The lower half of a hand tube cutter's body meets its upper half at z = 0 and holds tube of 6 to 76 mm, centred on x = 0 at y = 180 to 136 mm, against a 2 kN push along +y. From the feed axis and the rear end (x, y in mm) it carries 4 mm roller pins at (±6.6, 186.5) and (±23, 177), for rollers 12 and 18 mm across and 23.5 long, with 2 kN on each outer one; a slide 20 mm square at x = -7 to 13, with 85 mm of travel, which this body ends forward at y = 4.6, against a 2.2 mm heel on the slide's +x side, and rearward at y = 60, against a 3 mm lug on its -x side; a nut 13 mm thick at y = 33 to 54, which moves 2 mm along x and pushes rearward with 2 kN; a button 8.4 mm thick pivoting at (-13.5, 27); and a blade holder 7 mm thick pivoting at (52.7, 105), stowed 61 mm long at 247° and opening by 135° to 22°, with a 4 mm lock stem at (39.1, 100.9). Wet sites, 10,000 a year.

Many seats in one curved, hollow body, at this volume, call for a pressure die casting: aluminium A380, powder coated, with 3° of draft from the seam.

The hook bends most, so it is 19 mm deep from the seam with a 3.8 mm face wall and ribs. The neck is 14 mm deep with 2.5 mm.

Draft would let the slide rock, so the guide is cast 0.25 mm tight and milled to leave 0.1 mm each side. The nut's track is milled too, and its rear wall is backed by a rib.

The roller pins are pressed into 3.98 mm holes. The outer holes go right through, so the pins sit 6 mm deep: 1000 N / (4 x 6) = 42 MPa.

Two 4 mm dowels set the halves to each other. Three M4 screws enter from this half's outer face, with their heads sunk. A dimple lets a fingertip reach the lock stem.

CAD program (FreeCAD, mm):

```python
"""Lower frame."""

import math
import FreeCAD as App
import Part
from FreeCAD import Vector

HOOK_H, NECK_H, HOOK_WALL, NECK_WALL, DRAFT = 19, 14, 3.8, 2.5, 3
HOOK = [(11, 80.5, 22, 92), (24, 83, 25, 93), (37, 88.5, 33.5, 97.5), (50, 97.5, 43, 104.5), (62, 110, 52, 115), (70, 124, 58, 126.5),
        (73, 140, 60, 138.5), (71.5, 156, 59, 153), (65, 173.5, 54, 167.5), (53.5, 188.5, 45.5, 180.5), (38.5, 199.5, 34, 191),
        (22, 205, 20.5, 197.5), (3, 205.5, 3, 199), (-13, 203, -12, 197.5), (-24, 199.5, -22.5, 195), (-30, 194.5, -26, 192.5),
        (-31.5, 186, -27.5, 186), (-31, 178, -27.5, 178.5), (-28.5, 172, -26, 174.5), (-23.5, 170, -23.5, 173.5),
        (-18.5, 172.5, -21, 175), (-15, 176.5, -17.5, 179), (-10.5, 179.4, -12, 182), (-5, 181, -5.5, 183.8),
        (0, 183.4, 0, 186.2), (5, 181, 5.5, 183.8), (10.5, 179.4, 12, 182), (15, 176.5, 17.5, 179), (19.5, 173, 21.5, 176),
        (27, 169.5, 29, 172.5), (34.5, 162.5, 37.5, 164.5), (40, 152, 43.5, 153), (42.5, 138, 46, 138), (41, 123.5, 44.5, 122.5),
        (36, 111, 39, 109), (27.5, 101, 30, 98), (19, 94.5, 24, 93.8), (9, 85, 21.8, 92.4)]
NECK = [(-17, -10, -13, -8), (-18.5, 0, -14, 0), (-20, 10, -15, 10), (-22, 24, -16.5, 24), (-23.5, 40, -17.5, 40),
        (-25, 52, -18.5, 51), (-24.5, 62, -18.5, 60), (-21, 69, -17, 66), (-15, 73.5, -13, 70.5), (-7.5, 77, -6, 74),
        (2, 82, 3.5, 79), (12.5, 89.5, 14.5, 86.5), (22, 94, 23.5, 91), (34, 102, 35, 99), (44, 116, 45, 111),
        (55, 122, 49, 114), (61.5, 116, 49.5, 112), (58, 104, 46.5, 105), (52.5, 91, 41.5, 94), (43.5, 69.5, 32.5, 73),
        (34.5, 48, 24, 51.5), (28, 31, 18, 34), (23.5, 17, 14, 19), (21, 3, 12, 4), (20, -10, 11.5, -8)]
CREASE_AT, CREASE_R = (29, 87), 2  # the hook's shoulder blends into the neck
HOOK_ROOM = [(27, 91, 30, 95), (36, 94.5, 34.5, 98.5), (46.5, 102.5, 42.5, 105.5), (56.5, 112, 50.5, 115), (66, 125, 58, 126.5), (69.5, 140, 60, 138.5),
             (68, 155.5, 59, 153), (62.5, 172, 54, 167.5), (51.5, 186.5, 45.5, 180.5), (37, 197, 34, 191), (21.5, 201.5, 20.5, 197.5),
             (3, 201.3, 3, 199), (-13, 199.5, -12, 197.3), (-23, 196.5, -22, 194), (-27.5, 191, -25, 190.5), (-22, 183, -21, 185),
             (0, 188, 0, 190), (20, 181, 21, 183), (31, 171, 32.5, 172.5), (38, 164.5, 40, 166), (44, 153, 46.5, 153.5),
             (46.5, 138, 49, 138), (45, 122.5, 47.5, 122), (40.2, 109.5, 42, 108.5), (33, 100.5, 34, 99.5), (26.5, 94, 29.5, 95.5)]
NECK_ROOM = [(-13.5, -12, -11.5, -10), (-14, 0, -12.5, 0), (-16.5, 10, -14, 10), (-19, 24, -16, 24), (-20.5, 40, -17.5, 40),
             (-22, 52, -18.5, 51), (-21.5, 61, -18.5, 60), (-19, 67, -16.5, 65), (-13.5, 70.5, -12.5, 68.5), (-6, 74, -5, 72),
             (3.5, 79, 4.5, 77), (14.5, 86.5, 16, 84.5), (28, 97, 29.5, 95), (39, 108, 41, 106.5), (47, 120, 47, 114.5),
             (55, 121, 49, 114.5), (57, 114, 49.5, 112), (53, 105, 45.5, 105), (48.5, 92.5, 41, 94), (41, 70.5, 32.5, 73),
             (32, 49, 24, 51.5), (25.5, 32, 18, 34), (21, 17.5, 14, 19), (18.5, 3, 11.5, 4), (17.5, -12, 11, -10)]
ROLLER_POCKET = [(-40, 160), (17, 160), (33.5, 172), (33.5, 187.3), (17, 187.3), (12, 193.8), (-12, 193.8), (-17, 187.3), (-40, 187.3)]
SCREWS = [(-15, 59.5), (25, 79.5), (26, 193.5)]  # three M4 screws from below
SCREW_SEATS = (8, 8, 3)
LOWER_BOSS_D = 12
PIN_SEAT = 3.98
PIVOT_D, PIVOT_L, PIVOT_HOLE, PIN_END_PLAY = 4, 14, 4.1, 0.2  # ISO 2338 pins of button and deburrer, trapped in blind holes
DOWELS, DOWEL_D, DOWEL_L = [(19, 36), (54, 158)], 4, 14  # they set the halves to each other, and so the rollers square
DOWEL_DEPTH = DOWEL_L / 2 + PIN_END_PLAY
PILOT_D = 3.8
REAMED_SHORT = 0.8
HOOK_RIB_AT = (56, 127)
CHEEK = 12
INNER_PIN_L = 32
INNER_AT = (6.6, 186.5)
OUTER_AT = (23, 177)
ROLLERS = [(side * x, y) for x, y in (INNER_AT, OUTER_AT) for side in (-1, 1)]
STROKE, GUIDE_PLAY, GUIDE_STOCK, GUIDE_END = 85, 0.1, 0.25, 92
SLIDE_X0 = -7
SLIDE_X1 = 13
SLIDE_H = 10
SLIDE_PARTING = 3
LUG_Y = 145
LUG_OUT = 3
LUG_H = 3.7
HEEL_Y = 4.6
NUT_Y0 = 33
NUT_Y1 = 54
TRACK_END, TRACK_PLAY, TRACK_H, TRACK_R = -21, 0.05, 6.7, 2
BUTTON_AT = (-13.5, 27)
BUTTON_Y0 = -18
BUTTON_Y1 = -3.6
BUTTON_T = 8.4
ROCKER_T = 6
STOP_WALL, PAD_ROOM = 2.6, 2  # the pad's rear end stops on the guide wall; its front end swings clear of the pivot's boss
HOLDER_AT, SPINE, SWING = (52.7, 105), 247, 135
HUB_R = 12
TAIL_OUT = 5.5
SLOT_L, SLOT_H, NICK_L, NICK_H = 63.5, 3.7, 10.5, 5.5
TAIL_IN = -7.3
LOCK = -50
LOCK_R = 14.2
LOCK_D = 8
LOCK_STEM_D = 4
LOCK_Z1 = 8
LOCK_END = -18.5
LOCK_TRAVEL = 3
LOCK_PLAY = 0.1


def pos(point, angle=0):
    """A place on the seam plane, turned about Z."""
    return App.Placement(Vector(*point, 0), App.Rotation(Vector(0, 0, 1), angle))


SPINE_PLACE = pos(HOLDER_AT, SPINE)
LOCK_AT = tuple((SPINE_PLACE * pos((0, 0), LOCK) * pos((LOCK_R, 0))).Base)[:2]


def tan(degrees):
    return math.tan(math.radians(degrees))


def placed(shape, place):
    shape.Placement = place
    return shape


def rectangle(u0, u1, v0, v1):
    return [(u0, v0), (u1, v0), (u1, v1), (u0, v1)]


def solid_of(faces):
    """The solid inside a closed set of faces."""
    skin = Part.makeCompound(faces)
    skin.sewShape()
    solid = Part.Solid(skin.Shells[0])
    if not solid.isValid():
        solid.fix(1e-7, 1e-7, 1e-3)
    return solid


def outline_edges(points, z, corner, grow):
    """The edges of a counterclockwise outline at height z, rounded by corner and then grown outward."""
    corners = []
    for before, at, after in zip(points[-1:] + points[:-1], points, points[1:] + points[:1]):
        a, b = [Vector(q[1] - p[1], p[0] - q[0], 0).normalize() for p, q in ((before, at), (at, after))]
        miter = (a + b) * (1 / (1 + a.dot(b)))
        if corner:
            radius = math.copysign(corner, a.cross(b).z)  # negative in a hollow corner
            centre = Vector(*at, z) - miter * radius
            corners.append([centre + n * (radius + grow) for n in (a, (a + b).normalize(), b)])
        else:
            corners.append([Vector(*at, z) + miter * grow])
    edges = []
    for here, following in zip(corners, corners[1:] + corners[:1]):
        if corner:
            edges.append(Part.Arc(*here).toShape())
        edges.append(Part.makeLine(here[-1], following[0]))
    return edges


def prism(points, height, taper=0, z=0, corner=0, grow=0):
    """An outline drawn up from z with draft; a negative taper widens it. corner rounds the outline."""
    foot = outline_edges(points, z, corner, grow)
    top = outline_edges(points, z + height, corner, grow - height * tan(taper))
    sides = []
    for low, high in zip(foot, top):
        a, b = [v.Point for v in low.Vertexes]
        c, d = [v.Point for v in high.Vertexes]
        if isinstance(low.Curve, Part.Circle):
            turn = math.degrees(low.LastParameter - low.FirstParameter)
            sides.append(Part.makeLine(a, c).revolve(low.Curve.Center, low.Curve.Axis, turn))
        else:
            sides.append(Part.Face(Part.makePolygon([a, b, d, c, a])))
    return solid_of([Part.Face(Part.Wire(foot)), *sides, Part.Face(Part.Wire(top))])


def cone(d, z0, z1, taper):
    """A drafted boss or pin, d across at z0."""
    return Part.makeCone(d / 2, d / 2 - (z1 - z0) * tan(taper), z1 - z0, Vector(0, 0, z0))


def spline(points, parameters):
    curve = Part.BSplineCurve()
    curve.interpolate(Points=points, Parameters=parameters)
    return curve.toShape()


def shell_form(rows, height):
    """A smooth form on the seam plane: a drafted wall, a rounded edge of changing size, and a flat face."""
    turns = [math.radians(a) for a in range(6, 91, 14)]
    sections = []
    for x, y, xt, yt in rows:
        foot, inward = Vector(x, y, 0), Vector(xt - x, yt - y, 0)
        rise = min(1.3 * inward.Length, height - 2)
        knee = inward * ((height - rise) * tan(DRAFT) / inward.Length)
        sections.append([foot] + [foot + inward - (inward - knee) * (math.cos(t) / math.cos(turns[0]))
                                  + Vector(0, 0, height - rise * (1 - math.sin(t)) / (1 - math.sin(turns[0]))) for t in turns])
    way = [0.0]
    for a, b in zip(rows, rows[1:]):
        way.append(way[-1] + math.dist(a[:2], b[:2]))
    rings = [Part.Wire([spline(list(p), way), Part.makeLine(p[-1], p[0])]) for p in zip(*sections)]
    sides = [face for wires in (rings[:2], rings[1:]) for face in Part.makeLoft(wires, False, False, False, 8).Faces]
    return solid_of([Part.Face(rings[0]), *sides, Part.Face(rings[-1])])


def frame_skin():
    """The outside of a frame half."""
    profile = [(-30, -1), (-tan(DRAFT), -1), (20 * tan(DRAFT), 20), (-30, 20), (-30, -1)]
    front = Part.Face(Part.makePolygon([Vector(-60, y, z) for y, z in profile])).extrude(Vector(120, 0, 0))
    skin = shell_form(NECK, NECK_H).cut(front)
    front_face = min(skin.Faces, key=lambda f: f.CenterOfMass.y)
    skin = skin.makeFillet(1, [e for e in front_face.Edges if e.CenterOfMass.z > 1])
    skin = skin.fuse(shell_form(HOOK, HOOK_H)).removeSplitter()
    crease_at = Part.Vertex(*CREASE_AT, NECK_H)
    crease = min(skin.Edges, key=lambda e: e.distToShape(crease_at)[0])
    return skin.makeFillet(CREASE_R, [crease])


def frame_hollow(boss_d):
    """What the core leaves empty in a frame half: rooms less ribs and bosses, and the openings at the seam."""
    def rib(points, z=0, **more):
        return prism(points, HOOK_H - z, -DRAFT, z, **more)

    def window(points, height):
        return prism(points, height, 4)

    tie = boss_d / 2 - 3
    left, right, back = SLIDE_X0 - GUIDE_PLAY, SLIDE_X1 + GUIDE_PLAY, TAIL_IN - 0.22
    rooms = shell_form(NECK_ROOM, NECK_H - NECK_WALL).fuse(shell_form(HOOK_ROOM, HOOK_H - HOOK_WALL))
    ribs = [
        rib(rectangle(-25, 25, HEEL_Y, HEEL_Y + 2.7)), rib(rectangle(right - 2, 25, HEEL_Y + 1, HEEL_Y + 7)),  # forward stop
        rib(rectangle(left - 2.4, left + 2, NUT_Y1, 78)), rib(rectangle(right - 2.2, right + 2.4, HEEL_Y + 2, 90)),  # guide walls
        rib(rectangle(SLIDE_PARTING - 3, SLIDE_PARTING + 3, HEEL_Y + 1, 82), SLIDE_H - 1),  # guide rail
        rib(rectangle(-26, left + 2, NUT_Y0 - 3, NUT_Y0 + GUIDE_STOCK)), rib(rectangle(left - STOP_WALL, left + 2, HEEL_Y + 1, NUT_Y0)),  # nut track, button stop
        rib(rectangle(-26, left + 2, NUT_Y1 - GUIDE_STOCK, SCREWS[0][1] + boss_d / 2 - 0.5)),
        rib(rectangle(-26, TRACK_END + GUIDE_STOCK, NUT_Y0, NUT_Y1)),
        rib(rectangle(-26, left + 2, (NUT_Y0 + NUT_Y1) / 2 - 1.5, (NUT_Y0 + NUT_Y1) / 2 + 1.5), TRACK_H),
        placed(rib(rectangle(-11, 0, -1.2, 1.2)), pos(SCREWS[1])),
        placed(rib(rectangle(1 - boss_d / 2, boss_d / 2 - 1, 0, 7)), pos(SCREWS[1], SPINE)),
        placed(rib(rectangle(-tie, tie, 0, 12)), pos(SCREWS[2], -15)),
        rib(ROLLER_POCKET, corner=4, grow=2.2),
        placed(rib(rectangle(-15, 15, -1.2, 1.2)), pos(HOOK_RIB_AT, -12)),  # two ribs keep the hook's section in shape
        placed(rib(rectangle(-16, 16, -1.2, 1.2)), pos(DOWELS[1], 20)),
        placed(rib(rectangle(0, 10, -2, 2)), pos(DOWELS[0])),
        *[placed(cone(8, 0, HOOK_H, -DRAFT), pos(at)) for at in DOWELS],
        placed(rib(rectangle(-12, 5, -4.5, 4), ROCKER_T / 2 + 0.2), pos(BUTTON_AT)),
        placed(rib(rectangle(HUB_R + 2, SLOT_L + 3, back - 2.2, back + 0.5)), SPINE_PLACE),
        placed(rib(rectangle(SLOT_L + 0.5, SLOT_L + 2.8, back - 6, 12)), SPINE_PLACE),
        placed(cone(LOCK_D + 5, SLOT_H - 0.5, HOOK_H, -DRAFT), pos(LOCK_AT)),
        placed(cone(8, SLOT_H - 0.5, HOOK_H, -DRAFT), SPINE_PLACE),
        *[placed(cone(boss_d, 0, HOOK_H, -DRAFT), pos(at)) for at in SCREWS],
    ]
    openings = [
        prism(ROLLER_POCKET, CHEEK, DRAFT, corner=4),
        prism(rectangle(left + GUIDE_STOCK, right - GUIDE_STOCK, 1, GUIDE_END + 1), SLIDE_H + GUIDE_PLAY - GUIDE_STOCK, DRAFT),
        window(rectangle(SLIDE_X0 - LUG_OUT - 0.7, 0, LUG_Y - STROKE - 0.3, 85), LUG_H + 0.5),
        window(rectangle(left - 0.8, 0, 1, HEEL_Y + 5), 4),  # lets pass a clip on the feed screw, which turns inside the slide
        placed(window(rectangle(-15, PAD_ROOM, BUTTON_Y0 - 2.4, BUTTON_Y1 + 0.8), BUTTON_T / 2 + 0.3), pos(BUTTON_AT)),
        placed(window([(-4.6, -5), (4.6, -5), (4.6, 1.5), (2.9, 7), (-4.6, 7)], ROCKER_T / 2 + 0.2), pos(BUTTON_AT)),
        placed(cone(2 * HUB_R + 1.2, 0, SLOT_H, 4), SPINE_PLACE),
        placed(window(rectangle(0, SLOT_L - 2, back, 15), SLOT_H), SPINE_PLACE),
        placed(window(rectangle(0, 25, -15, TAIL_OUT + 0.22), SLOT_H), SPINE_PLACE * pos((0, 0), SWING)),
        placed(window(rectangle(SLOT_L - NICK_L, SLOT_L - 0.5, back + 1, 15), NICK_H), SPINE_PLACE),
        placed(cone(LOCK_D + 1.6, 0, SLOT_H, 4), pos(LOCK_AT)),
        placed(cone(LOCK_D - 0.4, SLOT_H - 1, LOCK_Z1 + LOCK_TRAVEL - 0.3, DRAFT), pos(LOCK_AT)),
        placed(cone(PIVOT_D - 0.3, 2, NECK_H - NECK_WALL, DRAFT), pos(BUTTON_AT)),
    ]
    return rooms.cut(ribs).fuse(openings)


def lower_pockets():
    """Cored counterbores and clearance holes of the lower half, and the dimple for a fingertip round the lock pin"""
    pockets = [placed(cone(8, -LOCK_END - LOCK_TRAVEL, HOOK_H + 1, -35), pos(LOCK_AT))]
    for at, seat in zip(SCREWS, SCREW_SEATS):
        pockets += [placed(cone(4.5, 0, seat, -4), pos(at)), placed(cone(7.6, seat, HOOK_H + 1, -4), pos(at))]
    return pockets


def frame_half(boss_d, dowel_hole, holes):
    """A casting with its guide and the nut's track milled, its pivot and lock holes drilled, and its roller pin and dowel holes reamed."""
    pivots = [(at, PIVOT_HOLE, PIVOT_L / 2 + PIN_END_PLAY) for at in (BUTTON_AT, HOLDER_AT)]
    guide = prism(rectangle(SLIDE_X0 - GUIDE_PLAY, SLIDE_X1 + GUIDE_PLAY, -5, GUIDE_END), SLIDE_H + GUIDE_PLAY)
    track = prism(rectangle(TRACK_END, 0, NUT_Y0 - TRACK_PLAY, NUT_Y1 + TRACK_PLAY), TRACK_H, corner=TRACK_R)
    reamed = [Part.makeCylinder(dowel_hole / 2, DOWEL_DEPTH, Vector(*at, 0)) for at in DOWELS]
    pilots = [Part.makeCylinder(PILOT_D / 2, DOWEL_DEPTH + REAMED_SHORT, Vector(*at, 0)) for at in DOWELS]
    return (frame_skin()
            .cut(frame_hollow(boss_d))
            .cut(guide)
            .cut(track)
            .cut([Part.makeCylinder(d / 2, depth, Vector(*at, 0)) for at, d, depth in pivots + holes])
            .cut(reamed)
            .cut(pilots))


holes = [(LOCK_AT, LOCK_STEM_D + LOCK_PLAY, HOOK_H + 1), *[(at, PIN_SEAT, HOOK_H + 1) for at in ROLLERS[2:]],
         *[(at, d, INNER_PIN_L / 2 + past) for at in ROLLERS[:2] for d, past in ((PIN_SEAT, 0), (PILOT_D, REAMED_SHORT))]]
frame = frame_half(LOWER_BOSS_D, DOWEL_D, holes).cut(lower_pockets()).removeSplitter()

result = frame.mirror(Vector(0, 0, 0), Vector(0, 0, 1))
Part.show(result)
```
